This is the body of an RJ45 keystone jack. An insert with board, contacts and terminals slides in from behind. In mm, y runs back from the front face, z up from the port's floor.

1. Port 11.91 x 6.83, with latch notches 6.30 and 4.06 wide above; the latched plug is pulled with 50 N.
2. Panel opening 14.7 x 19.3, plate 1.5 to 1.6; fitted from behind, freed by a finger.
3. Board: 12.2 wide, z -3.95 to -2.75, y 10.3 to 31; solder tails below it down to z -4.25, within x ±4.85.
4. Contact carrier: from y 1.4; 12.2 wide up to z -1.45, 10.4 up to -0.25; two pegs 1.0 thick at x ±4.95, y 11.5, through the board down to z -4.55.
5. Terminal block: y 14.4 to 32.4; 13.4 wide up to z -1.45, 12 above; flange resting at z 1.35; side barbs 0.45 proud, ending at y 20.8, 25.8 and 30.8; a lip behind the board, 10.4 wide, down to z -4.35.
6. Eight contact tips, 0.46 wide at 1.02 pitch, y 9.4, up to z 2.5, kept apart.
7. Punching wires puts 100 N on the board, against a bench.
8. UL 94 V-0; 2,000,000 a year.

One moulding has to grip plug, panel and insert, so I choose V-0 ABS, which is tough enough for a moulded-on latch. The port and the gap over the latch draw to the front, the insert's tunnel to the rear.

The plug's latch catches behind two ledges 2.2 mm thick; at 25 N each they see about 10 MPa. Behind the port, slots 0.62 mm wide keep the contact tips apart.

A fixed lug 1.4 mm high hooks one edge of the panel and the latch the other, with 1.7 mm between them and the shoulders. The latch is 18.1 mm from hook to root and 2.0 mm thick there, so bending it 1.25 mm strains it 1.1%.

The board lies on ledges along both sides of the tunnel, and a keel below carries the punching force to the bench. Pockets in the tray's walls take the block's barbs.

CAD program (CadQuery, mm):

```python
"""Housing. Here z starts at the tip of the mounting latch's hook; the port's floor is at z 9.85."""

import cadquery as cq
from math import cos, radians, sin, tan

DRAFT, PLAY, SLACK, EDGE_R, WALL = 0.5, 0.1, 0.25, 0.3, 1.1
LENGTH = 32.4
NOSE_W, NOSE_H, NOSE_L, NOSE_Z, NOSE_R, NOSE_BEVEL = 14.6, 16.1, 11, 12.5, 0.4, 0.7
NOSE_TOP, NOSE_BOTTOM = NOSE_Z + NOSE_H / 2, NOSE_Z - NOSE_H / 2
HOOK_Y, SHOULDER_Y, SHOULDER_L, SHOULDER_TOP = 7.9, 9.6, 1.9, 15.7
LUG_W, LUG_TOP_W, LUG_H, LUG_Y, LUG_LAND = 10.4, 9.8, 1.4, 5.3, 0.9
LATCH_W, LATCH_T, LATCH_TIP_Y, LATCH_TIP_T, HOOK_H, HOOK_LAND = 10, 1.5, 4.3, 0.4, 1.05, 0.4
ROOT_Y, ROOT_L, ROOT_T = 26, 1.8, 2  # root of the latch
PORT_W, PORT_H, PORT_Z, PORT_DEPTH, PORT_DRAFT, LEAD_IN = 11.91, 6.83, 9.85, 8.7, 0.25, 0.2
STEP_W, STEP_H, KEY_W, KEY_H, STOP_H, RECESS_D = 6.3, 8.4, 4.06, 9.7, 4.8, 1.2
CATCH_L = 2.2
PITCH = 1.02
GUIDE_W = 0.62
PIN_X = [(4.5 - pin) * PITCH for pin in range(1, 9)]
TRAY_W, TRAY_BOTTOM, TRAY_STEP, TRAY_TOP, SLOPE_END = 16.6, 2.1, 9.5, 11.2, 14.2
NECK_GAP, NICK_Y, NICK_L, NICK_H, NICK_D = 6.6, 30.6, 1.4, 1.1, 0.6
PARTING_Z, LIP_T, FLOOR_Z, CHANNEL_W, KEEL_W = 9, 1.3, 5.5, 12, 14.3
COMB_D, COMB_L, COMB_W, COMB_BOTTOM, SILL_D, SILL_Z = 1, 2.3, 9, 10.2, 1.5, 11.3
BEVEL_D, BEVEL_H = 1.2, 1.7  # of the comb's teeth, so that they fill
BOARD_W = 12.2
BOARD_T = 1.2
BOARD_Z = 5.9
BOARD_Y = 10.3
BOARD_TOP = BOARD_Z + BOARD_T
PEG_X = 4.95
PEG_Y = 1.2
CARRIER_W = 10.4
FOOT_H = 1.3
PEG_D, PEG_L = 1, 1.8  # the pegs enter the board 0.3 before the springs' tails
SPRING_T, ARM_L = 0.4, 7.6
RISE = 25
HAIRPIN_R = 1.2
HAIRPIN_Z = 0.6
COMB_TOP = BOARD_TOP + HAIRPIN_Z + (HAIRPIN_R + SPRING_T) * cos(radians(RISE)) + ARM_L * sin(radians(RISE))
BLOCK_L, DECK_Z, DECK_TOP = 18, TRAY_TOP - BOARD_TOP, 5.8
BLOCK_Y, NECK_END = LENGTH - BLOCK_L / 2, LENGTH - BLOCK_L - PLAY
ROW_X = 4.6
TOWER_W = 3
TOWER_H = 5.9
WAIST_W, FOOT_W, BARB_Y, BARB_L, BARB_H, BARB_D = 12, 13.4, (-2.6, 2.4, 7.4), 1.8, 1.6, 0.45
CAP_R = 1.5
SKIRT_T = 1.1
PEGS = [(-PEG_X, PEG_Y), (PEG_X, PEG_Y)]
BASE = (True, False)
ON = (True, True, False)


def across(y, z=0):
    """The upright workplane at y, in x and z; it faces the front."""
    return cq.Workplane("XZ", origin=(0, y, z))


def flared(y, length, z, width, height, draft):
    """A bar that stands on z at y and widens by the draft along its length, to the front if positive."""
    grow = abs(length) * tan(radians(draft))
    return (
        across(y - length, z - grow)
        .rect(width + 2 * grow, height + 2 * grow, centered=BASE)
        .extrude(-length, taper=draft)
    )


def profile(points, width):
    """A side profile, in y and z, extruded to the width about the middle."""
    return cq.Workplane("YZ").polyline(points).close().extrude(width / 2, both=True)


def trapezoid(width, height, angle):
    """The corners of a trapezoid on its base; a negative height hangs it."""
    inset = abs(height) / tan(radians(angle))
    return [(-width / 2, 0), (width / 2, 0), (width / 2 - inset, height), (inset - width / 2, height)]


def rounded(width, height, radius):
    """A rectangle with round corners."""
    return cq.Sketch().rect(width, height).vertices().fillet(radius)


def make_port():
    """The room for the plug, with the two steps for its latch and the comb for the spring tips."""
    stop_z = PORT_Z + STOP_H
    port = flared(PORT_DEPTH, PORT_DEPTH, PORT_Z, PORT_W, PORT_H, PORT_DRAFT)
    port = port.union(flared(PORT_DEPTH, PORT_DEPTH, stop_z, STEP_W, STEP_H - STOP_H, PORT_DRAFT))
    # over the stop, a recess takes the plug's nose
    for width, height in ((PORT_W, PORT_H), (STEP_W, STEP_H)):
        port = port.union(
            across(PORT_DEPTH, stop_z).rect(width, height - STOP_H, centered=BASE).extrude(-RECESS_D)
        )
    port = port.union(across(CATCH_L, PORT_Z).rect(KEY_W, KEY_H, centered=BASE).extrude(CATCH_L))
    # the comb's slots are flared below, run on under the sill, and follow the tips over their whole stroke
    for x in PIN_X:
        slot = across(PORT_DEPTH, COMB_BOTTOM).center(x, 0)
        guide = slot.rect(GUIDE_W, SILL_Z - COMB_BOTTOM, centered=BASE).extrude(-COMB_L)
        flare = (
            across(PORT_DEPTH, COMB_BOTTOM)
            .center(x, 0)
            .polyline(trapezoid(PITCH - PLAY, EDGE_R, 60))
            .close()
            .extrude(-COMB_L)
        )
        stroke = (
            cq.Workplane("YZ", origin=(x, PORT_DEPTH, 0))
            .polyline([(0, SILL_Z), (SILL_D, SILL_Z), (COMB_D, COMB_TOP), (0, COMB_TOP)])
            .close()
            .extrude(GUIDE_W / 2, both=True)
        )
        port = port.union(guide).union(flare).union(stroke)
    bevel = [
        (PORT_DEPTH, COMB_BOTTOM),
        (PORT_DEPTH + BEVEL_D, COMB_BOTTOM),
        (PORT_DEPTH, COMB_BOTTOM + BEVEL_H),
    ]
    return port.union(profile(bevel, COMB_W))


def make_tunnel():
    """The rooms that open to the rear."""
    # for the carrier and the solder tails
    tunnel = flared(LIP_T, LIP_T - LENGTH, FLOOR_Z, CARRIER_W + 2 * PLAY, PORT_Z - FLOOR_Z, DRAFT)
    # guides, straight so that the board lies on its ledges all along
    tunnel = tunnel.union(
        across(LIP_T, BOARD_Z)
        .rect(BOARD_W + 2 * PLAY, BOARD_T + FOOT_H + SLACK, centered=BASE)
        .extrude(LIP_T - LENGTH)
    )
    for width, height in ((FOOT_W, FOOT_H + SLACK), (WAIST_W, DECK_Z)):
        tunnel = tunnel.union(
            across(NECK_END, BOARD_TOP).rect(width + 2 * PLAY, height, centered=BASE).extrude(NECK_END - LENGTH)
        )
    # grooves for the ends of the carrier's pegs
    tunnel = tunnel.union(
        across(BOARD_Y, BOARD_TOP - PEG_L - PLAY)
        .pushPoints([(x, 0) for x, _ in PEGS])
        .rect(PEG_D + 2 * PLAY, PEG_L, centered=BASE)
        .extrude(BOARD_Y - LENGTH)
    )
    # the springs duck under the sill on their way in, and rise into the comb
    sill = PORT_DEPTH + COMB_L
    duct = [
        (PORT_DEPTH, BOARD_TOP),
        (NECK_END, BOARD_TOP),
        (NECK_END, COMB_TOP + PLAY),
        (sill + WALL, COMB_TOP),
        (sill, SILL_Z),
        (sill, COMB_BOTTOM),
        (PORT_DEPTH, COMB_BOTTOM),
    ]
    tunnel = tunnel.union(profile(duct, COMB_W))
    # behind the catches the plug's latch rises
    return tunnel.union(flared(CATCH_L, CATCH_L - NOSE_L, PORT_Z + STEP_H, STEP_W, KEY_H - STEP_H, DRAFT))


deck, port, tunnel = BOARD_TOP + DECK_TOP, make_port(), make_tunnel()

# tray and shoulders
plan = cq.Workplane("XY", origin=(0, (SHOULDER_Y + LENGTH) / 2, PARTING_Z)).placeSketch(
    rounded(TRAY_W, LENGTH - SHOULDER_Y, NOSE_R)
)
housing = (
    plan.extrude(TRAY_BOTTOM - PARTING_Z, taper=DRAFT)
    .union(plan.extrude(TRAY_STEP - PARTING_Z, taper=3 * DRAFT))
    .edges("<Z or >Z")
    .fillet(EDGE_R)
)
for side in (-1, 1):
    shoulder = (
        cq.Workplane("XY", origin=(side * (TRAY_W - TOWER_W) / 2, SHOULDER_Y + SHOULDER_L / 2, PARTING_Z))
        .placeSketch(rounded(TOWER_W, SHOULDER_L, NOSE_R))
        .extrude(SHOULDER_TOP - PARTING_Z, taper=DRAFT)
        .edges(">Z")
        .fillet(EDGE_R)
    )
    housing = housing.union(shoulder)

# a keel, level with the latch, stands on the bench while the wires are punched down
housing = housing.union(
    across(SLOPE_END, TRAY_BOTTOM)
    .polyline(trapezoid(KEEL_W, HOOK_H - TRAY_BOTTOM, 60))
    .close()
    .extrude(SLOPE_END + NOSE_R - LENGTH)
)
foot = SHOULDER_Y + (SLOPE_END - SHOULDER_Y) * NOSE_BOTTOM / (NOSE_BOTTOM - TRAY_BOTTOM)
housing = housing.cut(profile([(SHOULDER_Y, NOSE_BOTTOM), (SHOULDER_Y, 0), (foot, 0)], 2 * TRAY_W))
housing = housing.cut(
    cq.Workplane("XY", origin=(0, NICK_Y, TRAY_BOTTOM))
    .pushPoints([(side * TRAY_W / 2, 0) for side in (-1, 1)])
    .box(2 * NICK_D, NICK_L, NICK_H, centered=ON)
)
housing = housing.union(
    cq.Workplane("XY", origin=(0, (NOSE_L + LENGTH) / 2, PARTING_Z))
    .box(NOSE_W, LENGTH - NOSE_L, TRAY_TOP - PARTING_Z, centered=ON)
)

# underside: a channel for the latch and a cored pocket
housing = housing.cut(flared(ROOT_Y, ROOT_Y, 0, CHANNEL_W, NOSE_BOTTOM - 3 * PLAY, DRAFT))
pocket_l = LENGTH - NOSE_R - WALL - ROOT_Y - ROOT_L
housing = housing.cut(
    cq.Workplane("XY", origin=(0, ROOT_Y + ROOT_L + pocket_l / 2, 0))
    .placeSketch(rounded(CHANNEL_W, pocket_l, 2 * EDGE_R))
    .extrude(NOSE_BOTTOM - 4 * PLAY)
)

# nose
nose = (
    across(NOSE_L, NOSE_Z)
    .placeSketch(rounded(NOSE_W, NOSE_H, NOSE_R))
    .extrude(NOSE_L, taper=DRAFT)
    .faces("<Y")
    .edges()
    .fillet(LEAD_IN)
    .cut(profile([(NOSE_L - NOSE_BEVEL, NOSE_TOP), (NOSE_L, deck + TOWER_H), (NOSE_L, NOSE_TOP)], 2 * NOSE_W))
)
housing = housing.union(nose)

# neck, with the section of the terminal block
housing = housing.union(
    cq.Workplane("XY", origin=(0, (NOSE_L + NECK_END) / 2, TRAY_TOP))
    .box(NOSE_W, NECK_END - NOSE_L, deck - TRAY_TOP, centered=ON)
)
neck = (
    across(NOSE_L, deck)
    .polyline(trapezoid(2 * ROW_X + TOWER_W, TOWER_H, 90 - DRAFT))
    .close()
    .extrude(NOSE_L - NECK_END)
    .edges("|Y and >Z")
    .fillet(CAP_R - SKIRT_T)
    .cut(
        across(NOSE_L, COMB_TOP + WALL + PLAY)
        .rect(NECK_GAP, TOWER_H, centered=BASE)
        .extrude(NOSE_L - NECK_END)
    )
)
housing = housing.union(neck)

# fixed lug, with a crisp edge where it catches
lug = (
    cq.Workplane("XY", origin=(0, LUG_Y, NOSE_TOP - PLAY))
    .rect(LUG_W, HOOK_Y - LUG_Y, centered=BASE)
    .workplane(offset=LUG_H + PLAY)
    .center(0, HOOK_Y - LUG_LAND - LUG_Y)
    .rect(LUG_TOP_W, LUG_LAND, centered=BASE)
    .loft(ruled=True)
    .edges()
    .filter(lambda edge: edge.Center().z > NOSE_TOP + PLAY and edge.Center().y < HOOK_Y - PLAY)
    .fillet(EDGE_R)
)
housing = housing.union(lug)

# mounting latch
top, back = HOOK_H + LATCH_T, ROOT_Y + ROOT_L
latch = (
    profile(
        [
            (LATCH_TIP_Y, top),
            (LATCH_TIP_Y, top - LATCH_TIP_T),
            (HOOK_Y - HOOK_LAND, 0),
            (HOOK_Y, 0),
            (HOOK_Y, HOOK_H),
            (back, HOOK_H),
            (back, NOSE_BOTTOM),
            (ROOT_Y, NOSE_BOTTOM),
            (ROOT_Y, HOOK_H + ROOT_T),
        ],
        LATCH_W,
    )
    .edges("|X and <Y")
    .fillet(LEAD_IN)
    .edges(cq.selectors.NearestToPointSelector((0, ROOT_Y, HOOK_H + ROOT_T)))
    .fillet(2 * EDGE_R)
)
housing = housing.union(latch)

# port and tunnel
housing = housing.cut(port)
mouth = housing.faces("<Y").val().innerWires()[0]
housing = housing.newObject(mouth.Edges()).chamfer(LEAD_IN)
housing = housing.cut(tunnel)

# seats for the block's barbs
housing = housing.cut(
    cq.Workplane("XY", origin=(0, 0, TRAY_TOP - BARB_H - PLAY))
    .pushPoints([(0, BLOCK_Y + y - BARB_L / 2) for y in BARB_Y])
    .box(WAIST_W + 2 * BARB_D + PLAY, BARB_L + 2 * PLAY, BARB_H + PLAY, centered=ON)
)

result = housing
```
